Under each handrail of a walking frame hangs the end of a top bar, on a bolt. This part fills the space between the round rail and the bar's swivel, and gives the swivel a flat face to turn against.

The rail is 25.4 mm across and level fore and aft. The bolt has a plain 7.9 mm body and leans 6° from square to the rail. The swivel's face is acetal, 20.5 mm across and square to the bolt, 20.4 mm below the rail's axis measured along the bolt. Leave 0.2 mm between the faces. The rail starts to bend 12.8 mm in front of the bolt's axis.

The bolt takes the side loads. This part passes on only about 12 N, when someone lifts the frame by its bar. The swivel turns through some 90° at each folding, in all weathers. We need 100,000 a year.

With 12 N to carry, this is a spacer whose shape matters more than its strength, so it is moulded. PA6 is a good partner for the acetal face that turns against it.

The lower face is flat, square to the bolt and 20.5 mm across, the same as the swivel's. That keeps it 10.25 mm from the bolt's axis, clear of the rail's bend. The upper side is a seat of 25.4 mm diameter, tilted by 6° to fit the level rail while the face stays square to the bolt. The seat also stops the part from turning with the swivel.

The rail's axis lies 20.2 mm above the face, which leaves the 0.2 mm gap. The sides are 10.5 mm high and reach about 3 mm up round the rail.

A ring-shaped pocket from above leaves a 1.8 mm floor and walls of about 2.2 mm, so the part cools evenly. The bolt hole is 8.1 mm.

The part in OpenSCAD (millimetres):

```openscad
// Rail saddle. Its lower face lies on z = 0, with the bolt along z and the rail's axis 20.2 mm up.

$fn = 96;

RAIL_Z = 611;
LEAN = 6;
FRAME_D = 25.4;
RUN = 0.2;
CLOSE = 0.1;
DRAFT = 1;
PIVOT_BACK = 70;
BAR_AT = 588;
SADDLE_D = 20.5;
SADDLE_FACE = 13.3;
SADDLE_FLOOR = 1.8;
SADDLE_GAP = 0.2;  // gap to the swivel's face
PIVOT_HOLE = 8;    // the rail's hole for the bolt
BOLT_BODY = PIVOT_HOLE - CLOSE;

RAIL_AT = (RAIL_Z + PIVOT_BACK * sin(LEAN)) / cos(LEAN);
d = FRAME_D;
face = RAIL_AT - BAR_AT - SADDLE_FACE - SADDLE_GAP;
height = 10.5;
lean = -LEAN;
draw_in = height * tan(DRAFT);  // change of radius over the height

// Ring around the boss, wider towards the top
module groove() {
    boss_r = PIVOT_HOLE / 2 + 2.2;
    groove_r = SADDLE_D / 2 - 2.2;
    top = SADDLE_FLOOR + height;

    rotate_extrude()
        polygon([
            [boss_r, SADDLE_FLOOR],
            [groove_r, SADDLE_FLOOR],
            [groove_r + draw_in, top],
            [boss_r - draw_in, top]
        ]);
}

module tube() {
    translate([0, 0, face])
        rotate([0, 90 + lean, 0])
            cylinder(h = 2 * SADDLE_D, d = d, center = true);
}

module bore() {
    cylinder(h = 4 * height, d = BOLT_BODY + RUN, center = true);
}

module seat() {
    difference() {
        cylinder(h = height, r1 = SADDLE_D / 2, r2 = SADDLE_D / 2 - draw_in);
        groove();
        tube();
        bore();
    }
}

seat();
```
